The front half of a misting fan's shell holds the mist outlet and the front guard. Datums are the joint plane with the rear half and the neck's lower shoulder, 40 mm across; the fan axis is 74 mm up, the head 90 mm wide. The rear half has a ring tongue 87.6 mm across and 1.4 mm long, and screws at x ±13.5, height 10. The guard's 84 mm rim sits 7.4 mm ahead of the joint; three of its seven snap arms catch here. A collar's groove, 33.9 mm at its root, spans from 1.8 mm below to 1.6 mm above the shoulder; two keys 3 mm wide, centred on the joint plane at the left and right, cross it, 35.8 mm over their ends, and keep the collar from turning. A 20 mm seal ring is pressed from behind, its axis 33° above level through a point 15.3 mm forward and 20.8 mm up. Its retainer screws on at x ±14.2, height 16, 7 mm forward; a 1 mm circuit board at x ±14, height 27. Splashes; 200,000 a year.

Everything is arranged to draw square to the joint plane, so the tool needs no slide. The material is ABS, with walls of 1.6 mm in the neck and about 2 mm in the ring.

The neck's front leans to face 33° upward. In it lies a dish about 16 mm across that narrows to 7.8 mm at a depth of 4.5 mm. Behind it a 15 mm face stands 4.9 mm below the slanted surface and presses on the seal ring.

At the shoulder a lip 1 mm wide, with a 34.2 mm bore, reaches into the collar's groove and carries its pull.

The head's ring is rebated to 88 mm for the rear tongue. Three lugs catch the guard's short arms, and gaps let all seven arms through the ledge. Six small ribs narrow the seat to the rim's 84 mm and centre it.

Six posts, 4.4 mm across, have 1.6 mm pilots for 2 mm thread-forming screws. Those for the board and the rear half end 1 mm ahead of the joint, which leaves exactly the board's thickness.

The part in CadQuery (millimetres):

```python
"""Front housing. Front ring with the grille's seat, and the neck's front with the mist outlet."""

import math
import cadquery as cq

WALL, DRAFT, LONG_DRAFT = 1.6, 1, 0.6
FAN_H, HEAD_R, HEAD_DRAFT, NECK_R = 74, 45, 2, 20
FRONT = 10
BLEND_R, CREASE_R, EDGE_R, FACET_ANGLE = 4, 8, 1.2, 33
SEAT_R, LEDGE_R, LEDGE, LEDGE_T = 42.35, 40.85, 7.4, 1.4  # the grille's seat
RING_R, LAP_R, LAP, LAP_PLAY = 42.9, 43.82, 1.4, 0.18  # bore and lap joint of the rings
CATCH_R = 42.25
CATCH_ARC = 6.8
SEAT_RIBS = range(0, 360, 60)  # centre the grille in its seat
LIP_R, LIP_BORE_R, LIP_H = 18.1, 17.1, -1.7  # the lip that holds the collar
OUTLET_H, DISH_D, DISH_UP, THROAT_D, THROAT = 20.8, 15.6, 0.6, 7.8, 4.5
PRESS_D, PRESS = 15, 4.9  # the dish's back, which presses on the seal
GRILLE_R = 42
OPENING_R = 36.8
BARS = 35
SPOKE_ARC = 14
BAR_ANGLES = [SPOKE_ARC / 2 - 90 + k * (360 - SPOKE_ARC) / (BARS - 1) for k in range(BARS)]
SHORT_HOOKS = [90, 210, 330]  # catch in the front ring
LONG_HOOKS = [(BAR_ANGLES[k] + BAR_ANGLES[k + 1]) / 2 for k in range(3, BARS, 9)]  # hold the rear ring to the front one
HOOK_ARC = 7.2
KEY_W = 3
PILOT_D = 1.6
POST_D = 4.4
CASE_SCREWS = [(x, 10) for x in (-13.5, 13.5)]
BOARD_SCREWS = [(x, 27) for x in (-14, 14)]
EAR_SCREWS = [(x, 16) for x in (-14.2, 14.2)]
EAR_Y = -7
BOARD_W = 37.4
BOARD_H = 7
BOARD_T = 1
BOARD_GAP = 0.6
BOARD_PLAY = 0.2


def slope(degrees):
    return math.tan(math.radians(degrees))


def polar(radius, degrees):
    return radius * math.cos(math.radians(degrees)), radius * math.sin(math.radians(degrees))


CREASE_H = FAN_H - HEAD_R
FAN = cq.Plane(origin=(0, 0, FAN_H), xDir=(1, 0, 0), normal=(0, -1, 0))
OUTLET = cq.Plane(
    origin=(0, -FRONT - (CREASE_H - OUTLET_H) * slope(FACET_ANGLE), OUTLET_H),
    xDir=(1, 0, 0),
    normal=(0, *polar(1, 180 - FACET_ANGLE)),
)


def facing(x, y, h):
    """A plane that looks to the front."""
    return cq.Plane(origin=(x, y, h), xDir=(0, 0, 1), normal=(0, -1, 0))


def about(angles, shape):
    """Copies of a shape around the fan's axis."""
    turns = [cq.Location((0, 0, 0), (0, 0, 1), angle) for angle in angles]
    return cq.Workplane(obj=cq.Compound.makeCompound([shape.val().moved(cq.Location(FAN) * turn) for turn in turns]))


def pin(place, d, length, draft):
    """A round boss or hole that starts at d and widens by its draft."""
    cone = cq.Solid.makeCone(d / 2, d / 2 + length * slope(draft), length)
    return cq.Workplane(obj=cone.moved(cq.Location(place)))


def turned(points, arc=360):
    """A section of (radius, z) points revolved about z, centred on +x."""
    ring = cq.Workplane("XZ").polyline(points).close().revolve(arc, (0, 0, 0), (0, 1, 0))
    return ring.rotate((0, 0, 0), (0, 0, 1), -arc / 2 if arc < 360 else 90)


def side_view(inset=0):
    """The prism that gives a housing its flat face, slanted face and shoulder."""
    out, lean = NECK_R + 5, slope(LONG_DRAFT)
    half = slope(FACET_ANGLE / 2)
    face, crease = FRONT - inset, CREASE_H - inset * half
    floor = inset / math.cos(math.radians(LONG_DRAFT))
    tangent = (CREASE_R + inset) * half
    rise, run = polar(tangent, FACET_ANGLE)
    return (
        cq.Workplane("YZ")
        .moveTo(-face, 2 * FAN_H)
        .lineTo(5, 2 * FAN_H)
        .lineTo(5, floor - 5 * lean)
        .lineTo(-out, floor + out * lean)
        .lineTo(-out, crease - (out - face) / slope(FACET_ANGLE))
        .lineTo(-face - run, crease - rise)
        .tangentArcPoint((-face, crease + tangent), relative=False)
        .close()
        .extrude(HEAD_R + 5, both=True)
    )


def neck_room():
    """The hollow of a housing's neck"""
    return (
        cq.Workplane("XY")
        .circle(NECK_R - WALL)
        .extrude(FAN_H)
        .rotate((0, 0, 0), (0, 0, 1), 90)
        .intersect(side_view(WALL))
        .cut(pin(facing(0, 5, FAN_H), 2 * HEAD_R - 0.4, NECK_R + 5, DRAFT))  # the ring's wall shuts the neck
    )


def key_notches():
    """Notches in the lip for the collar's keys"""
    return cq.Workplane("XY").box(2 * LIP_R + 0.4, KEY_W + 0.2, 4 * WALL)


def half_body():
    """One half of head and neck, solid, with the lip that holds the collar."""
    reach = NECK_R + 2 * BLEND_R
    neck = (
        cq.Workplane("XY", origin=(0, 0, -1))
        .circle(NECK_R)
        .extrude(FAN_H)
        .rotate((0, 0, 0), (0, 0, 1), 90)
    )
    body = (
        pin(facing(0, reach, FAN_H), 2 * (HEAD_R + reach * slope(HEAD_DRAFT)), 2 * reach, -HEAD_DRAFT)
        .union(neck)
        .edges("%BSPLINE")
        .fillet(BLEND_R)
        .intersect(side_view())
    )
    body = (
        body.faces("%PLANE")
        .filter(lambda f: f.normalAt().y < -0.5)
        .edges("not %LINE")
        .fillet(EDGE_R)
    )
    lip = cq.Workplane("XY", origin=(0, 0, LIP_H))
    return (
        body.union(lip.circle(LIP_R).extrude(1 - LIP_H))
        .intersect(cq.Workplane("XZ").rect(4 * HEAD_R, 4 * FAN_H).extrude(HEAD_R))
        .cut(cq.Workplane("XY", origin=(0, 0, LIP_H)).circle(LIP_BORE_R).extrude(2 * WALL - LIP_H))
        .cut(key_notches())
    )


def dish():
    """The funnel that the mist leaves by."""
    mouth = cq.Workplane(OUTLET).workplane(offset=0.2).moveTo(0, DISH_UP).circle(DISH_D / 2 + 0.2).val()
    throat = cq.Workplane(OUTLET).workplane(offset=-THROAT).circle(THROAT_D / 2).val()
    funnel = cq.Solid.makeLoft([mouth, throat])
    passage = cq.Solid.extrudeLinear(throat, [], cq.Vector(0, 1, 0))
    return cq.Workplane(obj=funnel).union(cq.Workplane(obj=passage))


def on_outlet_rim(edge):
    points = [OUTLET.toLocalCoords(edge.positionAt(t)) for t in (0, 0.3, 0.7)]
    return all(abs(p.z) < 0.01 and p.Length < DISH_D * 0.6 for p in points)


room = neck_room().cut(pin(cq.Workplane(OUTLET).workplane(offset=-PRESS).plane, PRESS_D, PRESS, FACET_ANGLE + 3))
for screws, y in (CASE_SCREWS + BOARD_SCREWS, -BOARD_T), (EAR_SCREWS, EAR_Y):
    for x, h in screws:
        room = room.cut(pin(facing(x, y, h), POST_D, NECK_R, DRAFT))

# room for the board's edges
board = (
    cq.Workplane("XZ")
    .center(0, BOARD_H - BOARD_PLAY + FAN_H / 4)
    .rect(BOARD_W + 2 * BOARD_PLAY, FAN_H / 2)
    .extrude(BOARD_T)
    .cut(cq.Workplane("XZ").center(0, FAN_H).circle(HEAD_R + BOARD_GAP - BOARD_PLAY).extrude(BOARD_T))
    .edges("|Y")
    .fillet(1)
)

rebate, step = LAP_R + LAP_PLAY, LEDGE - LEDGE_T
bore = turned([(0, 0), (rebate, 0), (rebate, LAP + 0.1), (RING_R, LAP + 0.1), (RING_R - 0.1, step), (LEDGE_R, step),
               (LEDGE_R, LEDGE), (SEAT_R - 0.05, LEDGE), (SEAT_R, FRONT), (0, FRONT)])
gap = turned([(OPENING_R, LAP), (SEAT_R - 0.05, LAP), (SEAT_R - 0.05, LEDGE), (OPENING_R, LEDGE)], HOOK_ARC)
catch = turned([(CATCH_R, LAP + 0.1), (RING_R + 0.2, LAP + 0.1), (RING_R + 0.2, LEDGE), (CATCH_R - 0.1, LEDGE)], CATCH_ARC)
rib = turned([(GRILLE_R, LEDGE - 0.2), (SEAT_R + 0.1, LEDGE - 0.2), (SEAT_R + 0.1, FRONT - 0.6), (GRILLE_R + 0.02, FRONT - 1.4)], 1.5)

housing = (
    half_body()
    .cut(room)
    .cut(board)
    .cut(about([0], bore))
    .cut(about(SHORT_HOOKS + LONG_HOOKS, gap))
    .union(about(SHORT_HOOKS, catch))
    .union(about(SEAT_RIBS, rib))
    .cut(dish())
)
housing = housing.edges().filter(on_outlet_rim).fillet(0.5)
for screws, y, deep in (CASE_SCREWS, -BOARD_T, 11), (BOARD_SCREWS, -BOARD_T, 7.6), (EAR_SCREWS, EAR_Y, 5.2):
    for x, h in screws:
        housing = housing.cut(pin(facing(x, y, h), PILOT_D, deep, -LONG_DRAFT))

result = housing
```
